A lid is needed for a rigid tray that holds three sprung mains contacts. Soft compound is then moulded round both at about 10 MPa, and none may get in.

Datum: centre of the connector's face, z = 0, cord toward +z.
- Tray rim: at y = -5.5, 20.9 mm wide, z = 1.8 to 27.
- Troughs at x = -7, 0 and 7, open toward -y: 4 mm wide from z = 5.65, but 5 mm up to z = 7.2. Their thin walls need support from inside.
- Contacts' lower edges: y = -4.4 (outer) and -0.4 (middle), up to z = 20, where square shoulders face rearward. Behind, nothing hangs below y = -1.1 (outer) and 2.9 (middle).
- Each contact is pushed rearward with up to 17 N.
- Cores, 2.4 mm, at y = 0 (outer) and 4 (middle), leave through half-round 2.2 mm saddles in the tray's end wall, z = 25 to 27.
- A 1.3 mm mould pin locates the lid at x = 0, z = 14.5.
- Stay above y = -6.9.
- 70 °C, V0; 500,000 a year.

Sealing and propping are the same job here. Each trough gets a plug 0.06 mm wider than itself, so pressure on the tray's walls only closes the joint. Pressure on the 1.2 mm plate pushes it onto the rim.

PBT-GF30 V0 is stiff enough for that, and all the plugs draw one way from an injection mould with 0.6° of draft.

Each plug has three heights. Under the leaves it stops 0.2 mm short, so they can still move. At z = 20.1 it steps up, 0.1 to 0.15 mm behind the contact's shoulders, and takes the 17 N push. From z = 25 it rises to the core's centre line and ends in a half-round 2.2 mm saddle, which clamps the 2.4 mm insulation against the tray.

The plate is 20.4 mm wide, 0.25 mm inside the rim on each side. A hole 1 mm deep takes the mould's pin.

The model, in CadQuery:

```python
"""Housing cap."""

import cadquery as cq

POLE_PITCH, EARTH_OFFSET = 14, 4
POLES = [(-POLE_PITCH / 2, -EARTH_OFFSET / 2), (0, EARTH_OFFSET / 2), (POLE_PITCH / 2, -EARTH_OFFSET / 2)]
DRAFT = 0.6
TIGHT, PLAY = 0.06, 0.1  # the interference of press fits, and a contact's play
DIMPLE_D, DIMPLE_Z = 1.3, 14.5
BACK_DIMPLE_Z = 22
WING_Y = 0.2
BOX_END = 20
WIRE_Y = 2
HUMP_Y = 6.8
RIM_Y = -5.5
HOUSING_Z = 1.8
CHAMBER_Z = 5.65
GLAND_Z = 25
HOUSING_END = 27
CHAMBER_W, FLARE_W, FLARE_END = 4, 5, 7.2  # the flare's pocket lets the spread tips follow a blade that is off centre
ROOF_Y = -2.6
GLAND_D, GLAND_L = 2.2, 2.5  # squeezes a core's insulation
CAP_W, CAP_T, CAP_R, PIN_HOLE_L = 20.4, 1.2, 1.1, 1


def slab(x, width, z0, z1, y, r=0):
    """A drafted block from the plane of the housing's rim to y, where its long edges are rounded by r."""
    rim = cq.Plane(origin=(x, RIM_Y, (z0 + z1) / 2), xDir=(1, 0, 0), normal=(0, y - RIM_Y, 0))
    block = cq.Workplane(rim).rect(width, z1 - z0).extrude(abs(y - RIM_Y), taper=DRAFT)
    if r:
        block = block.faces("<Y" if y < RIM_Y else ">Y").edges("|Z").fillet(r)
    return block


def gland(x, y):
    """Where a pole's core leaves the housing: half in the end wall, half in the cap."""
    return cq.Workplane("XY", origin=(x, y + WIRE_Y, HOUSING_END)).circle(GLAND_D / 2).extrude(-GLAND_L)


def dimples():
    """Left by the mould's two pins: one stands in a hole in the cap, the other bears on the housing's back."""
    pins = cq.Workplane("XY")
    for y, z, way in ((RIM_Y - CAP_T + PIN_HOLE_L, DIMPLE_Z, -1), (HUMP_Y, BACK_DIMPLE_Z, 1)):
        plane = cq.Plane(origin=(0, y, z), xDir=(1, 0, 0), normal=(0, way, 0))
        pins.add(cq.Workplane(plane).circle(DIMPLE_D / 2).extrude(3, taper=-3))
    return pins.combine()


def make_housing_cap():
    """A lid with a tight plug in each trough; the melt's pressure presses lid and walls together."""
    cap = slab(0, CAP_W, HOUSING_Z, HOUSING_END, RIM_Y - CAP_T, CAP_R)
    for x, y in POLES:  # a plug props the trough's walls, steps up behind the contact's shoulders, and again onto the core
        cap = cap.union(slab(x, FLARE_W + TIGHT, CHAMBER_Z, FLARE_END, y + ROOF_Y))
        for z, height in ((CHAMBER_Z, ROOF_Y), (BOX_END + PLAY, WING_Y), (GLAND_Z, WIRE_Y)):
            cap = cap.union(slab(x, CHAMBER_W + TIGHT, z, HOUSING_END, y + height))
    cap = cap.cut(dimples())
    for x, y in POLES:
        cap = cap.cut(gland(x, y))
    return cap


result = make_housing_cap()
```
